Design the level that holds a robot's bare computer board, 99 x 74 mm and about 65 g. One is needed.

From the robot's centre, x right and y ahead:

- Three hexagon posts, 6 mm across flats, clamp the level from below and above at (±62.2, -54.4) and (-16, 81). The upper posts' M3 studs are 12 mm long. They pass through into the lower posts, which are tapped 9 mm deep and need at least 6 mm of thread.
- The computer stands on M3 posts at (42.2, 14.6), (35.3, -51.1), (-48.3, 24.1) and (-55.2, -41.6).
- Two switch leads pass upward at (0, 70), each ending in a 7 x 3.5 mm plug.

A hand on the robot's top sends up to 40 N down one post. Live boards and loose leads lie on both sides, so the level must not conduct. It works indoors, at room temperature.

The stud sets the thickness: under 3 mm it would bottom in the lower post, and over 6 mm it would lose thread. I take 5 mm acrylic, which leaves 7 mm of thread and insulates the boards. Laser cutting finishes it in one step.

The hand's load goes from post to post, so the sheet is only squeezed: 40 N over about 21 mm² under the hexagon is 2 MPa.

The outline is a triangle with 45 mm cut corners at radius 93, rounded to 2 mm. It surrounds all four computer posts and leaves about 10 mm outside the clamping holes. Screw holes are 3.6 mm, so that a stud does not press on the brittle edge. Six are cut at the corners, of which three are used. A 12 mm hole passes the switch plugs one after the other.

CAD program (FreeCAD, mm):

```python
"""Computer deck."""

import FreeCAD as App
import Part
from FreeCAD import Vector

CORNERS = {"near": 330, "left": 210, "far": 90}
UPPER_R, UPPER_END, ACRYLIC = 93, 45, 5
DECK_ROUND = 2
POST_R, POST_S = 81, 16
M3_LOOSE = 3.6
COMPUTER_AT = (-6.5, -13.5)
COMPUTER_TURN = -6
COMPUTER_HOLES = [(x, y) for x in (-45.5, 45.5) for y in (-33, 33)]
SWITCH_LEADS_AT, SWITCH_LEADS_D = (0, 70), 12


def corner(name, r=0, s=0):
    return App.Rotation(Vector(0, 0, 1), CORNERS[name]).multVec(Vector(r, s, 0))


def spots(place, points):
    return [place.multVec(Vector(*p, 0)) for p in points]


POSTS = [corner(c, POST_R, s) for c in CORNERS for s in (-POST_S, POST_S)]
AT_COMPUTER = App.Placement(Vector(*COMPUTER_AT, 0), App.Rotation(Vector(0, 0, 1), COMPUTER_TURN))
COMPUTER_POSTS = spots(AT_COMPUTER, COMPUTER_HOLES)


def deck_corners(r, end):
    return [corner(c, r, s) for c in sorted(CORNERS, key=CORNERS.get) for s in (-end / 2, end / 2)]


def holes(points, d):
    return [Part.makeCylinder(d / 2, ACRYLIC + 2, p - Vector(0, 0, 1)) for p in points]


points = deck_corners(UPPER_R, UPPER_END)
outline = Part.Face(Part.makePolygon(points + points[:1]))
deck = outline.extrude(Vector(0, 0, ACRYLIC))
deck = deck.makeFillet(DECK_ROUND, [e for e in deck.Edges if e.BoundBox.ZLength > ACRYLIC / 2])
deck = deck.cut(
    holes(POSTS, M3_LOOSE)
    + holes(COMPUTER_POSTS, M3_LOOSE)
    + holes([Vector(*SWITCH_LEADS_AT, 0)], SWITCH_LEADS_D)
)

result = deck
Part.show(result)
```
